A worm gearbox drives a chain and must slide forward 24 mm on a flat steel deck as the chain wears. Design the base between them, 80 a year, one pattern for left and right.

Datum: x from the deck's middle toward the chain, y rearward from the output shaft when new.
- Gearbox feet: four M8 on 85 x 100 mm, centred at x = 33, y = 0.
- Deck: four M10 threads at x = -67 and -37, y = -58 and 36. They stay put.
- A lug for the tensioning screw, 30 mm wide, joins the front edge at x = 68, y = -80.
- Room: x from -91 to 92.

The chain pulls at x = 124 with up to 3.1 kN down and, in the other driving direction, up to 2.1 kN rearward. The bay is open to rain and dirt.

The base has to lie flat and slide, so I use one plain plate, 172 x 160 mm, laser-cut from S355. The gearbox screws come up from below with countersunk heads. These need 4.5 mm of depth; 7.94 mm plate leaves 3.4 mm above the cone, while 4.76 mm would leave almost nothing.

Four slots, 11 mm wide, allow 26 mm of travel. When new the bolts stand 2 mm from one end, so the full 24 mm forward is there.

The chain pulls outside the plate's edge at x = 88 and tries to tip it. That is 3.1 kN x 36 mm = 112 N m. The bolts act 140 mm away, so together they hold about 0.8 kN against this tipping, little for four M10.

A 56 x 76 mm window under the gearbox takes out about 0.26 kg. The plate is symmetrical front to back, so it turns round for the other side before its lug is welded on.

CAD program (build123d, mm):

```python
"""Motor bracket. x runs from the deck's middle toward the chain, y = 0 lies under the gearbox's shaft, z = 0 on the deck. It slides forward in its slots to tension the chain."""

from build123d import *

T_BASE = 7.94
GEAR_FEET = (85, 100)
GEAR_U = 33
BRACKET_U, BRACKET_L, BRACKET_WINDOW = (-84, 88), 160, (56, 76)
BRACKET_SLOT = 26
U_SLOTS, BRACKET_SLOTS = -52, (30, 94)  # four slots beside the gearbox
SIDES = (-1, 1)


def grid(a, b):
    """The corners of a rectangle a by b; two points if one side is 0."""
    return sorted({(i * a / 2, j * b / 2) for i in SIDES for j in SIDES})


GEAR_BOLTS = [(GEAR_U + u, y) for u, y in grid(*GEAR_FEET)]
SUNK = {5: (11.2, 3), 8: (17.92, 5), 10: (22.4, 6)}  # head, key

with BuildPart() as bracket:
    with BuildSketch():
        with Locations((sum(BRACKET_U) / 2, 0)):
            RectangleRounded(BRACKET_U[1] - BRACKET_U[0], BRACKET_L, 4)
        with Locations((GEAR_U, 0)):
            RectangleRounded(*BRACKET_WINDOW, 10, mode=Mode.SUBTRACT)
        with Locations((U_SLOTS, 0)), Locations(grid(*BRACKET_SLOTS)):
            SlotCenterToCenter(BRACKET_SLOT, 11, rotation=90, mode=Mode.SUBTRACT)
    extrude(amount=T_BASE)
    with Locations([Location((u, y, 0), (180, 0, 0)) for u, y in GEAR_BOLTS]):
        CounterSinkHole(4.5, SUNK[8][0] / 2 + 0.05, counter_sink_angle=90)

result = bracket.part
```
